- Two in each servo motor, one at each end of the rotor: 8,000 a year.
- Gives metal that can be drilled away to balance the rotor, and closes the ends of the magnet rows.
- Shaft seat: steel, Ø48.05. The ring must stay tight with the rotor about 90 °C above room temperature, at 3,000 rpm either way.
- Rotor face beside it: steel core Ø86 with magnets on it, out to Ø95.
- A fibre band is wound over magnets and rings together at Ø95 and glued down.
- The stator's bore is Ø97.
- At the front, a Ø54 collar on the shaft stands 4 mm from the core's end. The ring lies between them, and the rotor is pushed up against the collar.
- The ring must not draw flux from the magnets.

A steel ring would lie right at the magnets' ends and short part of their flux, so the ring is aluminium, which also drills easily.

It is a plain turned ring, 95 mm outside, to carry the band level with the magnets. Its 4 mm thickness fills the gap at the collar. The steel core lies right behind it, and steel chips would cling to the magnets, so the balancing holes stop 0.5 mm short of the core. A 6 mm drill with a 118° point, sunk 3.5 mm to its tip at 40 mm radius, removes 0.18 g, a correction of 7 g mm. Several holes fit round the face.

The bore is 47.95 mm, 0.1 mm tighter than the shaft. Aluminium outgrows steel by about 12 millionths per degree, so 90 °C takes 48 × 0.000012 × 90 = 0.05 mm. Half the grip is left when hot. The ring is warmed to go on.

All edges have 0.5 mm lead-ins. They help it onto the shaft and keep a sharp corner away from the fibres. Both ends use the same ring.

The model, in FreeCAD:

```python
"""Balance ring."""

import FreeCAD as App
import Part
from FreeCAD import Vector

LEAD_IN = 0.5
CORE_SEAT = 48
ROTOR = 95
BALANCE_RING = 4


def section(corners):
    """A half section (radius, z), to be revolved about z."""
    points = [Vector(r, 0, z) for r, z in corners]
    return Part.Face(Part.makePolygon(points + points[:1]))


def bush_profile(bore, outside, length, edge=LEAD_IN):
    """Bore and outside of a turned ring, each from z = 0 up, with their lead-ins."""
    return [[(d / 2 + way * edge, 0), (d / 2, edge), (d / 2, length - edge), (d / 2 + way * edge, length)] for d, way in ((bore, 1), (outside, -1))]


def bush_section(inside, outside):
    return section(inside + outside[::-1])


BALANCE_PROFILE = bush_profile(CORE_SEAT - 0.05, ROTOR, BALANCE_RING)  # 0.1 tight, of which heat takes 0.05

ring = bush_section(*BALANCE_PROFILE).revolve(Vector(0, 0, 0), Vector(0, 0, 1), 360)

result = ring
Part.show(result)
```
